Some users swap the wrist support of their arm brace for a plain hand cuff. This part holds that cuff out from the forearm strut. Datum: the hole nearest the elbow, positions toward the hand.

The strut is a downward-open channel, 18.6 mm wide inside, with a 2 mm roof. Two M3 × 6 screws come down through it at 0 and 14 mm. The cuff is 1.9 mm sheet and lies against this part's lower face, toward the limb, held by two M4 × 6 screws from below at 123 and 143 mm. The wearer's wrist is right under the strut, so no screw end or nut may stand out there.

The hand can push with 23 N at the cuff, in any direction across the forearm. The user makes the swap at home with a hex key. It ships loose in each box, 3,000 a year.

The strut's screws enter from above and the cuff's from below, and no nut may lie against the wrist, so the bar carries its own threads. That sets the thickness: 4.76 mm holds the 4 mm of M3 and 4.1 mm of M4 that reach into it.

The worst push is flatwise. From the middle of the cuff to the nearer M3 hole is 119 mm, so 23 N gives 2.7 N·m. Across 12 mm of metal beside that hole, 12 × 4.76² / 6 = 45 mm³, the stress is about 60 MPa, well inside 6061-T6.

A width of 15 mm leaves 1.8 mm on each side in the strut's channel. The outline is laser-cut, 173 mm long, and the holes are drilled and tapped in a jig. The hand end has 7 mm corners because it lies near skin. Powder coat covers all but the threads.

The model, in build123d:

```python
"""Flat bar. y = 0 is its hand end and y runs toward the elbow: the datum hole is at y = 164, and a position p from it toward the hand is at y = 164 - p."""

from build123d import *

HOLE_PITCH = 7
BAR_W = 15
BAR_L = 173
BAR_T = 4.76
BAR_SCREW_YS = (21, 41)
BAR_HOLE_Y = 164


def rounded(points, radius):
    """A polygon with round corners; radius is one for all, or one for each."""
    with BuildSketch() as outline:
        with BuildLine():
            FilletPolyline(*points, radius=radius, close=True)
        make_face()
    return outline.face() if outline.face().normal_at().Z > 0 else -outline.face()


def bar_blank():
    return rounded([(-BAR_W / 2, 0), (BAR_W / 2, 0), (BAR_W / 2, BAR_L), (-BAR_W / 2, BAR_L)], [7, 7, 1, 1])


BAR_TAPS = [*[((0, y), 4) for y in BAR_SCREW_YS], *[((0, BAR_HOLE_Y - 2 * HOLE_PITCH * k), 3) for k in (0, 1)]]  # the M3 pair meets the strut's holes

with BuildPart() as bar:
    extrude(bar_blank(), BAR_T, dir=(0, 0, 1))
    for at, d in BAR_TAPS:
        with Locations(at):
            Hole(d / 2)

result = bar.part
```
